Inside a ceiling fan filter unit, 1,000 m³/h of air leaves the fan wheels for each side wall at about 13.5 m/s, and a plate there has to break up that stream and spread it over the filter below. With the unit's centre and the outer face of its top as datum, the plate meets end walls at ±586.2 mm, with holes 186 mm down at 255 and 525 mm from the centreline, and a divider's flange whose underside is 175 mm down, with holes at the same two distances and 11 mm to one side of mid-length; 3.2 mm blind rivets join it to both. It has the space between the fan modules, 200 mm from the centreline, and the side wall at 586.7 mm, above a filter that starts 234 mm down, and it must also anchor 6.7 mm motor cables 75 mm either side of mid-length; 4,000 a year, for clean air of 5 to 40 °C.

The plate must slow a fast stream without blocking it. It is 0.8 mm galvanised steel, turret punched and folded, since 154 equal slots suit a punch tool.

The slots are 65 x 8 mm and open 21% of the plate: 154 x 506 mm² = 0.078 m². Even if all the air on this side went through them, it would pass at 0.278/0.078 = 3.6 m/s, far below the 13.5 m/s at which it leaves the wheels. The plate is only 310 mm wide, which leaves at least 35 mm beside the fan modules and about 42 mm beside the wall, so air also goes round it.

Webs of 10 and 13 mm remain between slots. A cable tie passes through two neighbouring slots and grips the 10 mm web, so the cables need no clips. All four edges are folded down 20 mm. They stiffen the long sheet, and the end ones take the end walls' rivets. The margins are left plain so that no slot lies near a bend.

The model, in build123d:

```python
"""Baffle. The origin is the middle of its upper face, 390 mm from the unit's centreline and 175 mm below the outer face of its top; x runs along the plate, z up."""

from build123d import *

SHEET = 0.8
LAP = 20  # riveted flanges
RIVET_LINE = 11
RIVET_HOLE = 3.3
RIVET_PLAY_HOLE = 3.4
SIDE = 1175
WALL_X = 587  # outer face of an end wall; its rivet heads stand beyond
SPAN = 2 * (WALL_X - SHEET)
BAFFLE_W = 310
SLOT_L, SLOT_W, SLOT_PITCH, SLOT_COUNT = 65, 8, (75, 21), (14, 11)
BAFFLE_RIVETS = (-135, 135)


def folded(points, t, radius=None):
    """The section of a sheet along its middle line."""
    with BuildSketch() as section:
        with BuildLine():
            FilletPolyline(*points, radius=radius or 1.5 * t)
        trace(line_width=t)
    return section.sketch


def channel(width, height, t, lip=0):
    """A section with its back on top and its legs down; the lips turn outward, or inward if negative."""
    leg = (width - t) / 2
    half = [(leg, -t / 2), (leg, -height)]
    if lip:
        half[1:] = [(leg, t / 2 - height), (width / 2 + lip, t / 2 - height)]
    return folded([(-x, y) for x, y in reversed(half)] + half, t)


def flat(width, t=SHEET):
    """Half of what stays flat between two bends."""
    return width / 2 - 2 * t


def tray(length, width, end, side, lip=0, t=SHEET):
    """A sheet with its four edges folded down."""
    with BuildPart() as pan:
        with BuildSketch(Plane.XZ):
            add(channel(length, end, t, lip))
        extrude(amount=flat(width, t), both=True)
        with BuildSketch(Plane.YZ):
            add(channel(width, side, t, lip))
        extrude(amount=flat(length, t), both=True)
    return pan.part


def holes(points, d):
    with Locations(*points):
        Hole(d / 2)


def wall_holes(points, d=RIVET_HOLE):
    """Rivet holes along x through both ends."""
    with Locations(*[Location((0, y, z), (0, 90, 0)) for y, z in points]):
        Cylinder(d / 2, SIDE, mode=Mode.SUBTRACT)


with BuildPart() as baffle:
    add(tray(SPAN, BAFFLE_W, LAP, LAP))
    wall_holes([(y, -RIVET_LINE) for y in BAFFLE_RIVETS])
    holes([(RIVET_LINE, y) for y in BAFFLE_RIVETS], RIVET_PLAY_HOLE)
    with BuildSketch():
        with GridLocations(*SLOT_PITCH, *SLOT_COUNT):
            SlotOverall(SLOT_L, SLOT_W)
    extrude(amount=-SHEET, mode=Mode.SUBTRACT)

result = baffle.part
```
